Six cables cross a robot's elbow in a slack loop, and this bracket holds the gland that grips them beside the wrist motors. It stands on the rear face of the motors' mounting plate. Seen from the forearm's axis, with x to the side and y up, that face has two M8 threads at (186, −22) and (186, −66) mm, and the plate's edge is at x = 197. A motor fills the space up to x = 172.5, and the head of an M12 screw, 18 mm across, stands on the face at (178, −98). The gland's middle must be at (250, −110), where the loop has room; it is 76 mm square, needs a Ø56 hole, and is held by four M6 screws 60 mm apart each way. The load is the weight and tug of the cables as the elbow swings. It works in oily, damp air, and 60 are needed each year.

Threads and gland lie in parallel planes, so a flat plate joins them without a bend. I laser-cut it from 6 mm S235, tap it and paint it. The thickness gives the M6 screws six turns of thread, so no nuts are needed behind the gland.

The plate has two areas. The narrow one lies on the mounting plate and holds two 9 mm holes, 44 mm apart, which keep the bracket from turning under the cables' pull. Its inner edge is at x = 176, 3.5 mm from the motor. The other is a 92 mm square round the gland's middle, with the Ø56 hole and four M6 threads; it leaves 8 mm all round the gland.

A sloping upper edge joins the two, which would otherwise meet over only 32 mm. At the mounting plate's edge, over which the overhanging gland bends it, the plate is 84 mm wide. The narrow area's lower edge slopes too, and passes 5.6 mm from the M12 screw's head. The corners are rounded, with 4 to 20 mm radius, since cables swing past them.

The model, in CadQuery:

```python
"""Cable bracket."""

import cadquery as cq

CLEAR = {3: 3.4, 4: 4.5, 5: 5.5, 6: 6.6, 8: 9, 10: 11, 12: 13.5, 16: 17.5, 20: 22}
SMALL_ENTRY = (38, 30, 56)


def corners(u, v, centre=(0, 0)):
    return [(centre[0] + a * u, centre[1] + b * v) for a, b in ((1, 1), (-1, 1), (-1, -1), (1, -1))]


BRACKET_T, BRACKET_EYE, BRACKET_SCREWS = 6, (250, -110), [(186, -22), (186, -66)]
BRACKET = [(176, -8, 4), (204, -8, 20), (296, -64, 12), (296, -156, 12), (204, -156, 12), (204, -96, 10), (176, -80, 4)]
BRACKET_TAPS = corners(SMALL_ENTRY[1], SMALL_ENTRY[1], BRACKET_EYE)

bracket = cq.Workplane("XY").polyline([(x, y) for x, y, _ in BRACKET]).close().extrude(BRACKET_T)
for x, y, radius in BRACKET:
    bracket = bracket.edges(cq.selectors.NearestToPointSelector((x, y, BRACKET_T / 2))).fillet(radius)

result = (
    bracket.faces(">Z").workplane(origin=(0, 0, BRACKET_T))
    .pushPoints(BRACKET_SCREWS).hole(CLEAR[8])
    .pushPoints([BRACKET_EYE]).hole(SMALL_ENTRY[2])
    .pushPoints(BRACKET_TAPS).hole(6)
)
```
